Surveyors turn this eyepiece to sharpen the cross-hair for their own eyes, over at least 5 dioptres either way. It holds a lens group 12 mm across, 8 mm long, with 9 mm focal length, and screws into the end of the telescope. With that end as datum, the tube has a 23.2 mm smooth bore to 6.75 mm deep, then an M22 x 0.75 thread to 11.2 mm. A stop screw, 2 mm across, stands into the bore 5.75 mm deep and must keep the eyepiece from being unscrewed. Rain must stay out, and the setting must not drift as the telescope turns over. 1,500 a year.

One turn moves the lens 0.75 mm, and 0.75 / 9² x 1,000 makes 9 dioptres, so one turn each way is enough. A groove 3.5 mm wide gives the 2 mm stop screw exactly that, and its flanks keep the eyepiece captive.

It is turned from 6061 and anodised. The M22 thread is only 2.7 mm long, at the inner end. Next to the groove is a seat, 20.8 mm across and 2 mm wide, for an O-ring of 1.5 mm cord. In the 23.2 mm bore the ring is squeezed to 1.2 mm, which seals and also gives the drag that holds the setting.

The 29 mm head starts 0.8 mm off the tube, so it still clears by 0.05 when screwed right in. The lens goes in from the front against a shoulder with a 7 mm opening, which flares to 18 mm toward the eye.

The part in FreeCAD (millimetres):

```python
"""Eyepiece."""

import FreeCAD as App
import Part
from FreeCAD import Vector


def spun(profile):
    """Revolves a closed profile of (diameter, height) about the Z axis."""
    points = [Vector(d / 2, 0, h) for d, h in profile]
    face = Part.Face(Part.makePolygon(points + points[:1]))
    return face.revolve(Vector(0, 0, 0), Vector(0, 0, 1), 360)


EYE_TRAVEL = 0.75
EYE_STOP_D = 2
EYE_TIP, EYE_STOP_AT, EYE_GAP = -10.2, -5.75, EYE_TRAVEL + 0.05
EYE_GROOVE = (EYE_STOP_AT - EYE_STOP_D / 2 - EYE_TRAVEL, EYE_STOP_AT + EYE_STOP_D / 2 + EYE_TRAVEL)
GLAND, GLAND_W, GLAND_RING_AT = 1.2, 2, -2.4  # room for the O-ring that seals an eyepiece and keeps its setting


def eyepiece_neck(d):
    low, high = GLAND_RING_AT - GLAND_W / 2, GLAND_RING_AT + GLAND_W / 2
    return [(d - 1, EYE_TIP), (d, EYE_TIP + 0.5), (d, EYE_GROOVE[0]), (d - 2, EYE_GROOVE[0]), (d - 2, EYE_GROOVE[1]), (d, EYE_GROOVE[1]), (d, low), (d - GLAND, low), (d - GLAND, high),
            (d + GLAND - 0.06, high), (d + GLAND - 0.06, EYE_GAP)]


EYEPIECE_THREAD = 22
EYEPIECE = [(12.05, EYE_TIP), *eyepiece_neck(EYEPIECE_THREAD), (27, EYE_GAP), (29, EYE_GAP + 1), (29, 6.5), (26, 8.5), (18, 8.5), (7, 6), (7, 4.5), (12.05, 4.5)]

result = spun(EYEPIECE)
Part.show(result)
```
